Middle layer and gear deck of a slim servo; 3,000 a year, dry use. Origin: centre of the servo's bottom face. Outline 30 x 10 mm, R1, Z 12.6 to 22. Four M1.4 screws pass at X ±13.5, Y ±3.5.

On Y = 0 it holds:
- X -6.8: motor, 10 diameter, face Z 18.3, nose 3.98 x 0.7, 2.92 pinion up to Z 20.5.
- X -2.5: pin 1.17, foot Z 18.35; gears rest on a 0.1 shim at 19.3; wheels 6.77 and, from Z 20.9, 8.02.
- X 2.75: pin 1.47, foot Z 17.55; gears rest on a 0.1 shim at 20; wheels 8.32.
- X 8.5: bearing 8 x 2.5, top Z 20, loaded up to 185 N sideways; 4 mm magnet down to Z 15.4, chip below.

Sensor board 12.4 x 7, centre X 5.5, top Z 14, M1.6 screw at (1.4, -1.4).

Locate the top layer by its 8.6 wide round-ended room (end centre X -8.5) and 5 mm socket (X 11.7, 1 deep), the bottom layer by its 13.4 x 8.4 room, R2.1, centre X 5.5.

Pins, bearing and motor must sit true to each other, so one piece of 6061-T6 carries them all, milled from bar. A casting would need every seat machined anyway.

The motor's 10.1 bore is wider than the case. I open it with slots 3.3 wide, which leaves lips of 0.23 instead of knife edges. Above the motor the deck is 1.0 thick. The thin pin's seat goes right through it and grips about 0.65 after the chamfers. The other pin has solid metal below and gets 2.45 of depth. The seats are 1.15 and 1.45, for a light press.

The bearing slips into 8.01 and rests on a shoulder round the magnet's 4.8 hole. A lip and a crescent-shaped tongue, 0.9 high, locate the layer above, and a 0.6 lip the one below, all with 0.03 of play a side.

Five grooves, 0.1 deep, run round the outside. The lower three stop where the wall beside the motor gets down to about 0.6.

The model, in CadQuery:

```python
"""Middle case."""

import math
import cadquery as cq

CASE_L = 30
CASE_T = 10
CASE_R = 1
TOP_SEAM, LOW_SEAM = 22, 12.6
SCREW_PITCH_X, SCREW_PITCH_Y = 27, 7
SLOT_W = 3.3  # the motor bore breaks through both broad faces
GROOVE_Z, GROOVE_PITCH, GROOVE_COUNT, GROOVE_W, GROOVE_DEPTH = 14.5, 1.55, 5, 0.5, 0.1
SHORT_GROOVES, GROOVE_GAP, GROOVE_RUN_OUT_R = 3, 5, 3  # the lower ones stop short of the slot
SCREW_CLEAR_D = 1.6
FIX_D = 1.6
FIX_LEAD = 0.35
FIX_AT = (1.4, -1.4)
FIX_TAP_DEPTH = 2.8
FIX_DRILL_DEPTH = 3.4
OUTPUT_X = 8.5
LAST_CENTRES, CENTRES, FIRST_CENTRES = 5.75, 5.25, 4.3
PIN_B_X = OUTPUT_X - LAST_CENTRES
PIN_A_X = PIN_B_X - CENTRES
MOTOR_X = PIN_A_X - FIRST_CENTRES
MOTOR_FACE_Z = 18.3
MOTOR_BORE_D = 10.1
NOSE_D = 4
LOW_DECK_Z = 19.3
SHIM_T = 0.1
STAND_OUT = 0.1
WHEEL_GAP = 0.2
FACES = (0.5, 0.5, 0.8, 2.1, 3.8)  # widths of the four wheels and the output gear, which lie one above the other
LEVELS = [round(LOW_DECK_Z + SHIM_T + STAND_OUT + sum(FACES[:k]) + k * WHEEL_GAP, 2) for k in range(len(FACES))]
PIN_A_BORE = 1.2
PIN_B_BORE = 1.5
PLAY = 0.03
HIGH_DECK_Z = LEVELS[1] - STAND_OUT - SHIM_T
PIN_A_D, PIN_B_D = PIN_A_BORE - PLAY, PIN_B_BORE - PLAY
PIN_PRESS = 0.02  # at most: h6 pins in H7 seats
PIN_A_SEAT, PIN_B_SEAT = PIN_A_D - PIN_PRESS, PIN_B_D - PIN_PRESS
PIN_B_Z = 17.55
REAM_STOCK, PILOT_RUN_ON = 0.1, 0.5  # the seats and the pinions are drilled small, then reamed
PIN_B_PILOT = round(PIN_B_SEAT - REAM_STOCK, 2)
LOWER_BEARING = (2.5, 8, 2.5)
BEARING_PLAY = 0.01
BEARING_SEAT_D = LOWER_BEARING[1] + BEARING_PLAY
LEAD_IN, HALF_LEAD_IN, TOP_LIP_H, LOW_LIP_H, LIP_PLAY = 0.3, 0.15, 0.9, 0.6, 0.03
GEAR_ROOM_R = 4.3
GEAR_ROOM_X = -8.5
LIP_END_X = -5
TONGUE_X = 11.7
TONGUE_D = 5
LOW_WELL_R, BEARING_MOUTH_D, MAGNET_HOLE_D = 3.55, 8.8, 4.8
BOARD_ROOM_X = (-1.2, 12.2)
BOARD_ROOM_W = 8.4
ROOM_R = 2.1
SENSOR_ROOM_W, SENSOR_ROOM_L, SENSOR_ROOM_R, SENSOR_SEAT_Z = 7.3, 12.7, 1.6, 14
CHIP_ROOM_X, CHIP_ROOM_W, CHIP_ROOM_Z = (3.6, 11.2), 6.4, 15.4
BOARD_X = sum(BOARD_ROOM_X) / 2
SCREWS = [(sx * SCREW_PITCH_X / 2, sy * SCREW_PITCH_Y / 2) for sx in (-1, 1) for sy in (-1, 1)]


def level(z, x=0):
    return cq.Workplane("XY", origin=(x, 0, z))


def obround(x0, x1, r, z0, z1):
    """Round-ended room along X, between two centres."""
    return level(z0, (x0 + x1) / 2).slot2D(x1 - x0 + 2 * r, 2 * r).extrude(z1 - z0)


def room(x0, x1, width, r, z0, z1):
    """Rectangular room along X with round corners."""
    return level(z0, (x0 + x1) / 2).rect(x1 - x0, width).extrude(z1 - z0).edges("|Z").fillet(r)


def turned(points):
    """Solid of revolution about Z from (radius, z) points."""
    return cq.Workplane("XZ").polyline(points).close().revolve(360, (0, 0, 0), (0, 1, 0))


def bore(d, depth, lead_in=LEAD_IN):
    """Flat-bottomed hole with a chamfered mouth at z = 0, running down."""
    return turned([(0, 0), (0, -depth), (d / 2, -depth), (d / 2, -lead_in), (d / 2 + lead_in, 0)])


def blind_hole(d, depth, core_d, drill_depth):
    """Tapped or reamed hole with its mouth at z = 0, running down, and the drill's point under it."""
    core_r = core_d / 2
    tip = -drill_depth - core_r * math.tan(math.radians(20))
    return turned([(0, 0), (0, tip), (core_r, -drill_depth), (core_r, -depth), (d / 2, -depth), (d / 2, 0)])


def groove(short):
    """What one groove takes from the middle case; a short one runs out on each side of the motor slots."""
    x, y, r = CASE_L / 2 - GROOVE_DEPTH, CASE_T / 2 - GROOVE_DEPTH, CASE_R - GROOVE_DEPTH
    core = cq.Workplane("XY").moveTo(-x, 0).lineTo(-x, y - r).tangentArcPoint((r, r))
    if short:
        # each run-out arc crosses the broad face at its middle and ends outside the case
        angle = math.acos((GROOVE_RUN_OUT_R - GROOVE_DEPTH) / GROOVE_RUN_OUT_R)
        foot = GROOVE_GAP / 2 + GROOVE_RUN_OUT_R * math.sin(angle)
        crest = foot - GROOVE_RUN_OUT_R * math.sin(2 * angle)
        crest_y = y + GROOVE_RUN_OUT_R * (1 - math.cos(2 * angle))
        core = (
            core.lineTo(MOTOR_X - foot, y)
            .threePointArc((MOTOR_X - GROOVE_GAP / 2, CASE_T / 2), (MOTOR_X - crest, crest_y))
            .lineTo(MOTOR_X + crest, crest_y)
            .threePointArc((MOTOR_X + GROOVE_GAP / 2, CASE_T / 2), (MOTOR_X + foot, y))
        )
    core = (
        core.lineTo(x - r, y)
        .threePointArc((x - r + r * math.sqrt(0.5), y - r + r * math.sqrt(0.5)), (x, y - r))
        .lineTo(x, 0)
        .close()
        .extrude(GROOVE_W / 2, both=True)
        .mirror("XZ", union=True)
    )
    return cq.Workplane("XY").box(CASE_L + 2, CASE_T + 2, GROOVE_W).cut(core)


def motor_room():
    """The motor's bore with its two slots."""
    height = MOTOR_FACE_Z - LOW_SEAM
    slots = level(LOW_SEAM, MOTOR_X).rect(SLOT_W, CASE_T + 2).extrude(height)
    return level(LOW_SEAM, MOTOR_X).circle(MOTOR_BORE_D / 2).extrude(height).union(slots)


case = room(-CASE_L / 2, CASE_L / 2, CASE_T, CASE_R, LOW_SEAM, TOP_SEAM)
case = case.cut(level(LOW_SEAM).pushPoints(SCREWS).circle(SCREW_CLEAR_D / 2).extrude(TOP_SEAM - LOW_SEAM))
for k in range(GROOVE_COUNT):
    case = case.cut(groove(k < SHORT_GROOVES).translate((0, 0, GROOVE_Z + k * GROOVE_PITCH)))

# lip and tongue that locate the top case, and the lip for the bottom case
lip_top = TOP_SEAM + TOP_LIP_H
top_lip = obround(GEAR_ROOM_X, PIN_A_X, GEAR_ROOM_R - LIP_PLAY, TOP_SEAM, lip_top).cut(
    level(TOP_SEAM, LIP_END_X + CASE_L / 2).rect(CASE_L, CASE_T).extrude(TOP_LIP_H)
)
tongue = level(TOP_SEAM, TONGUE_X).circle(TONGUE_D / 2 - LIP_PLAY).extrude(TOP_LIP_H)
low_lip = room(
    BOARD_ROOM_X[0] + LIP_PLAY,
    BOARD_ROOM_X[1] - LIP_PLAY,
    BOARD_ROOM_W - 2 * LIP_PLAY,
    ROOM_R,
    LOW_SEAM - LOW_LIP_H,
    LOW_SEAM,
)
case = case.union(top_lip).union(tongue).union(low_lip)

# gear well with a deck in two heights
case = (
    case.cut(obround(PIN_A_X, PIN_B_X, GEAR_ROOM_R, HIGH_DECK_Z, lip_top))
    .cut(level(HIGH_DECK_Z, OUTPUT_X).circle(BEARING_MOUTH_D / 2).extrude(lip_top - HIGH_DECK_Z))
    .cut(obround(GEAR_ROOM_X, PIN_A_X, LOW_WELL_R, LOW_DECK_Z, lip_top))
)

# seats of the pins, the MR82X bearing and the motor's nose
pin_b_depth = HIGH_DECK_Z - PIN_B_Z
pin_b_hole = blind_hole(PIN_B_SEAT, pin_b_depth, PIN_B_PILOT, pin_b_depth + PILOT_RUN_ON)
nose_seat = bore(NOSE_D, LOW_DECK_Z - MOTOR_FACE_Z).rotate((0, 0, 0), (1, 0, 0), 180)
case = (
    case.cut(bore(PIN_A_SEAT, LOW_DECK_Z - MOTOR_FACE_Z, HALF_LEAD_IN).translate((PIN_A_X, 0, LOW_DECK_Z)))
    .cut(bore(PIN_B_SEAT, pin_b_depth, HALF_LEAD_IN).translate((PIN_B_X, 0, HIGH_DECK_Z)))
    .cut(pin_b_hole.translate((PIN_B_X, 0, HIGH_DECK_Z)))
    .cut(bore(BEARING_SEAT_D, LOWER_BEARING[2]).translate((OUTPUT_X, 0, HIGH_DECK_Z)))
    .cut(level(CHIP_ROOM_Z, OUTPUT_X).circle(MAGNET_HOLE_D / 2).extrude(HIGH_DECK_Z - CHIP_ROOM_Z))
    .cut(nose_seat.translate((MOTOR_X, 0, MOTOR_FACE_Z)))
    .cut(motor_room())
)

# seat of the sensor board, room for its chip, and its screw
sensor_room = room(
    BOARD_X - SENSOR_ROOM_L / 2,
    BOARD_X + SENSOR_ROOM_L / 2,
    SENSOR_ROOM_W,
    SENSOR_ROOM_R,
    LOW_SEAM - LOW_LIP_H,
    SENSOR_SEAT_Z,
)
fix_hole = blind_hole(FIX_D, FIX_TAP_DEPTH, FIX_D - FIX_LEAD, FIX_DRILL_DEPTH).rotate((0, 0, 0), (1, 0, 0), 180)
case = (
    case.cut(sensor_room)
    .cut(room(*CHIP_ROOM_X, CHIP_ROOM_W, SENSOR_ROOM_R, SENSOR_SEAT_Z, CHIP_ROOM_Z))
    .cut(fix_hole.translate((*FIX_AT, SENSOR_SEAT_Z)))
)

result = case
```
